- Pivot axle of a monitor arm, which also sets the joint's friction. It goes in from one side.
- Datum: the underside of its head. From there it passes three disc springs (8.2 mm bore, 16 mm outside, 3.15 mm high together), a sleeve of 8.1 mm bore up to 9.15 mm, and a knuckle with two plastic bushes of 8.06 mm bore up to 44.15 mm. It ends in a nut, M8 × 1, 6 mm long.
- The springs lie in a 16.5 mm recess in the arm's side, which should be hidden.
- Pull: 790 N as set, adjustable with a hex key from the head's side.
- Side load at the front pivot: up to 1,000 N from a spring's eye 10 mm wide in the middle, carried by the arm at points 41 mm apart.
- The arm swings by hand, indoors.
- Two per product, 100,000 a year.

Taken as a beam between the arm's two sides, the bolt bends by about 9 N m, or 180 MPa on an 8 mm shank. Bolt steel 23MnB4 hardened to class 8.8 yields at 640, so the diameter has ample margin.

The shank is 7.95 mm, so it still runs free in the 8.06 mm bushes after heading and hardening. It is 50 mm long, which ends it 0.15 mm inside the nut. The M8 × 1 thread covers the last 7.5 mm. That is 1.5 mm more than the nut, so there is thread left to take up the springs, and the fine pitch makes the friction easy to set.

The head is 17 mm across and 3.5 mm high, enough to cover the springs and their recess. Its 4 mm hexagon socket is 3 mm deep.

The bolt is cold headed with a rolled thread and blackened.

The thread has a nylon locking patch. Without it the bolt could turn in its nut: the bushes and the spring's eye rub on the shank at every swing, and the disc springs, 1.25 mm high each when free, are slack once the bolt has backed out 0.6 mm, or 0.6 of a turn. Then the friction is gone, and the bolt can work its way out and let go of the arm. The patch is 4 mm long and starts 1.5 mm from the tip, so that all of it sits in the nut. It fills the thread no higher than the crests, because it has to pass the 8.06 mm bushes on its way there.

CAD program (FreeCAD, mm):

```python
"""Pivot bolt."""

import math

import FreeCAD as App
import Part
from FreeCAD import Vector

PIN_D = 8
PIVOT_L = 50
PIVOT_THREAD = 7.5  # with a nylon locking patch, 4 mm long from 1.5 mm off the tip, no higher than the crests
PIVOT_HEAD = (17, 3.5)
KEY_SOCKET = (4, 3)
PIVOT_SHANK = PIN_D - 0.05  # as headed and hardened it still runs free in the bushes


def hexagon(flats, z, amount):
    y = flats / 2
    x = flats / math.sqrt(3)
    corners = [(x, 0), (x / 2, y), (-x / 2, y), (-x, 0), (-x / 2, -y), (x / 2, -y)]
    points = [Vector(px, py, z) for px, py in corners]
    return Part.Face(Part.makePolygon(points + points[:1])).extrude(Vector(0, 0, amount))


head_d, head_h = PIVOT_HEAD

head = Part.makeCylinder(head_d / 2, head_h)
head = head.makeFillet(1.5, [e for e in head.Edges if e.CenterOfMass.z > head_h - 0.01])
shank = Part.makeCylinder(PIVOT_SHANK / 2, PIVOT_L, Vector(0, 0, -PIVOT_L))
thread = Part.makeCylinder(PIN_D / 2, PIVOT_THREAD, Vector(0, 0, -PIVOT_L))
socket = hexagon(KEY_SOCKET[0], head_h, -KEY_SOCKET[1])

result = head.multiFuse([shank, thread]).cut(socket).removeSplitter()
Part.show(result)
```
